Behind a mower's sprung polypropylene bumper shell, one part must guide the shell and hold its two switches. It mounts on two upright 28 mm tubes, 172 mm apart, with M6 holes from front to rear at 168 and 192 mm above the ground; a clamp closes behind each tube. Distances forward count from the tubes' axes. The shell slides on four screws with 8 mm shoulders, 140 mm each side of the middle, at heights of 122 and 182 mm; their heads bear 28 mm forward. Ribs in the shell end 58 mm forward and must be stopped after 10 mm. The switches, M12, sit 200 mm each side at 169 mm. The shell's hollow is 636 mm wide and, in the middle, spans heights of 89 to 211 mm. The wheels can push with 480 N. Outdoors, 40 K warmer or colder than when assembled; 4,000 a year.

Saddles, guides and switch seats in one piece call for a moulding, and glass-filled nylon keeps it stiff. A 3 mm plate, 624 mm wide, has its front face 48 mm forward, so the shell's ribs land on it after exactly 10 mm.

Four sleeves reach back 20 mm to the screw heads. Their bores taper from 8.8 to 8.4 mm for the mould's draft and stay free on the 8 mm shoulders. The shell grows more than the carrier: about 0.1 mm per metre and kelvin x 0.28 m x 40 K = 1.1 mm. So the sleeves on one side are slots, 2.4 mm longer than wide, which give 1.2 mm each way.

Half-round saddles take the tubes. Two webs run out from them and are deepest there, 37 mm, where a push on the shell's end bends the part most. Ribs of 2.2 mm stiffen the rest and are thinner than the plate, to limit sink marks. How it stands a hit at full speed is to be tested.

CAD program (FreeCAD, mm):

```python
"""Bumper carrier. Ribbed plate behind the shell: saddles for the two upright tubes (the nose posts), sleeves for the guides, holes for the switches.

x runs to the mower's right from its middle, y up from the ground, and z rearward from the plate's front face, which lies 48 mm forward of the tubes' axes.
NOSE_Y (the tubes' axes), CARRIER_Y (the plate's front face) and GUIDE_FACE (the front end of the screws' shoulders) count rearward from midway between the mower's axles.
"""

import math
import FreeCAD as App
import Part
from FreeCAD import Vector

NOSE_Y = -421
POST_D = 28
POST_X = 86
POST_BOLT_ZS = (168, 192)
WALL = 3
CARRIER_Y = -469
GUIDE_FACE = -489
GUIDE_L = 40
GUIDES = [(s * 140, z) for s in (1, -1) for z in (122, 182)]
GUIDE_FLOAT = 2.4
SWITCH_X = 200
SWITCH_Z = 169
BUMPER_SWITCHES = [(s * SWITCH_X, SWITCH_Z) for s in (1, -1)]
ROOT_R = WALL / 2  # in the corners where the walls of a moulding meet


def slope(angle):
    return math.tan(math.radians(angle))


def post(x, y, z0, z1, d, draft):
    """A round along z from z0, where it is d across, that narrows toward z1 by the draft."""
    return Part.makeCone(d / 2, d / 2 - (z1 - z0) * slope(draft), z1 - z0, Vector(x, y, z0))


def profile(points, z=0, inset=0):
    """The wire through a counterclockwise list of corners (u, v) or (u, v, radius), moved inward by the inset."""
    corners, runs = [Vector(p[0], p[1], z) for p in points], []
    for k, p in enumerate(points):
        here, r = corners[k], p[2] if len(p) > 2 else 0
        back = (corners[k - 1] - here).normalize()
        on = (corners[(k + 1) % len(points)] - here).normalize()
        if inset:
            n1, n2 = Vector(back.y, -back.x, 0), Vector(-on.y, on.x, 0)
            here = here + (n1 + n2) * (inset / (1 + n1.dot(n2)))
            r = r - inset if r else 0
        if r:
            half = back.getAngle(on) / 2
            middle = (back + on).normalize()
            runs.append([here + back * (r / math.tan(half)), here + middle * (r / math.sin(half) - r), here + on * (r / math.tan(half))])
        else:
            runs.append([here])
    edges = []
    for run, following in zip(runs, runs[1:] + runs[:1]):
        if len(run) > 1:
            edges.append(Part.Arc(*run).toShape())
        if (run[-1] - following[0]).Length > 1e-6:
            edges.append(Part.LineSegment(run[-1], following[0]).toShape())
    return Part.Wire(edges)


def rectangle(w, h, r=0, x=0, y=0):
    return [(x + sx * w / 2, y + sy * h / 2, r) for sx, sy in ((-1, -1), (1, -1), (1, 1), (-1, 1))]


def both_sides(half):
    """A symmetric outline from its corners on the +u side."""
    return [*half, *((-p[0], *p[1:]) for p in reversed(half) if p[0])]


def prism(points, z0, z1, draft):
    """An outline drawn along z from z0 to z1; it narrows as it goes."""
    return Part.makeLoft([profile(points, z0), profile(points, z1, abs(z1 - z0) * slope(draft))], True, True)


def across(points, x0, x1):
    """An outline in (y, z), drawn along x."""
    face = Part.Face(profile(points))
    face.rotate(Vector(0, 0, 0), Vector(1, 1, 1), 120)
    face.translate(Vector(x0, 0, 0))
    return face.extrude(Vector(x1 - x0, 0, 0))


def long_hole(x, y, z0, z1, d, more, draft):
    """A slot along x, so much longer than it is wide."""
    left, right = x - more / 2, x + more / 2
    wires = []
    for z, r in ((z0, d / 2), (z1, d / 2 - (z1 - z0) * slope(draft))):
        wires.append(Part.Wire([
            Part.Arc(Vector(right, y - r, z), Vector(right + r, y, z), Vector(right, y + r, z)).toShape(),
            Part.LineSegment(Vector(right, y + r, z), Vector(left, y + r, z)).toShape(),
            Part.Arc(Vector(left, y + r, z), Vector(left - r, y, z), Vector(left, y - r, z)).toShape(),
            Part.LineSegment(Vector(left, y - r, z), Vector(right, y - r, z)).toShape(),
        ]))
    return Part.makeLoft(wires, True, True)


def rib(a, b, z0, z1, t, draft):
    """A moulded rib along x or y from a to b that is t thick at z0 and thins toward z1."""
    w, h = abs(b[0] - a[0]) or t, abs(b[1] - a[1]) or t
    return prism(rectangle(w, h, 0, (a[0] + b[0]) / 2, (a[1] + b[1]) / 2), z0, z1, draft)


def pair(shape):
    return [shape, shape.mirror(Vector(0, 0, 0), Vector(1, 0, 0))]


SADDLE_SEAT = NOSE_Y - POST_D / 2 - CARRIER_Y
SADDLE_V = (156, 205)
SADDLE_W = 46
GUIDE_END = GUIDE_FACE + GUIDE_L - CARRIER_Y


def saddle_form(inset):
    low, high = SADDLE_V
    box = prism(rectangle(SADDLE_W - 2 * inset, high - low - 2 * inset, 4.5 - inset, POST_X, (low + high) / 2), 0, SADDLE_SEAT + POST_D / 2 - 1 - inset, 1.5)
    if inset:
        seat = Part.makeCylinder(POST_D / 2 + inset, high - low + 2, Vector(POST_X, low - 1, SADDLE_SEAT + POST_D / 2), Vector(0, 1, 0))
        pad = rib((POST_X, low), (POST_X, high), SADDLE_SEAT + 3, SADDLE_SEAT - inset - 0.2, 11.5, 3)
        box = box.cut(seat).cut(pad)
    return pair(box)


def guide_sleeves(z0, z1, d, draft):
    """Round at one end of the carrier and long at the other, so that the shell can grow with heat."""
    return [post(u, v, z0, z1, d, draft) if u > 0 else long_hole(u, v, z0, z1, d, GUIDE_FLOAT, draft) for u, v in GUIDES]


low, high = SADDLE_V
outline = [Vector(u, -6, w) for u, w in both_sides([(215, 2), (136, 26), (POST_X + 21, SADDLE_SEAT + 3), (POST_X - 21, SADDLE_SEAT + 3), (36, 22)])]
web = Part.Face(Part.makePolygon(outline + outline[:1])).extrude(Vector(0, 12, 0))
section = across(both_sides([(3.2, WALL - 1), (3.2, WALL), (1.6, WALL, ROOT_R), (1, 45)]), -230, 230)
webs = [web.common(section).translated(Vector(0, v, 0)) for v in (low + 2, high - 2)]
ribs = [*(rib((s * 145, 180), (s * 295, 180), 2, 15, 2.2, 1) for s in (1, -1)), rib((-250, 108), (250, 108), 2, 15, 2.2, 1), rib((-305, 138), (305, 138), 2, 15, 2.2, 1),
        *(rib((s * u, 107.5), (s * u, 202.5), 2.5, 14, 2.2, 1) for s in (1, -1) for u in (30, 118, 170, 228))]

body = prism(both_sides([(158, 94, 5), (312, 115, 5), (312, 177, 5), (248, 214, 5), (162, 207)]), 0, WALL, 2)
body = body.multiFuse([*saddle_form(0), *guide_sleeves(1.5, GUIDE_END, 14, 1)]).removeSplitter()
# the feet of the saddles and sleeves, without the plate's own outline
feet = [e for e in body.Edges if abs(e.CenterOfMass.z - WALL) < 0.01 and 60 < abs(e.CenterOfMass.x) < 150]
body = body.makeFillet(ROOT_R, feet)
body = body.multiFuse(ribs).removeSplitter()
body = body.multiFuse(webs).removeSplitter()
body = body.cut(saddle_form(WALL))
body = body.cut([Part.makeCylinder(POST_D / 2, 80, Vector(s * POST_X, 140, SADDLE_SEAT + POST_D / 2), Vector(0, 1, 0)) for s in (1, -1)])
body = body.cut([*guide_sleeves(-1, GUIDE_END + 1, 8.8, 0.5), *(post(u, v, -1, 4, 12.4, 1) for u, v in BUMPER_SWITCHES),
                 *(post(s * POST_X, v, SADDLE_SEAT - 4, SADDLE_SEAT + 2, 6.8, 1) for s in (1, -1) for v in POST_BOLT_ZS)])

result = body.removeSplitter()
Part.show(result)
```
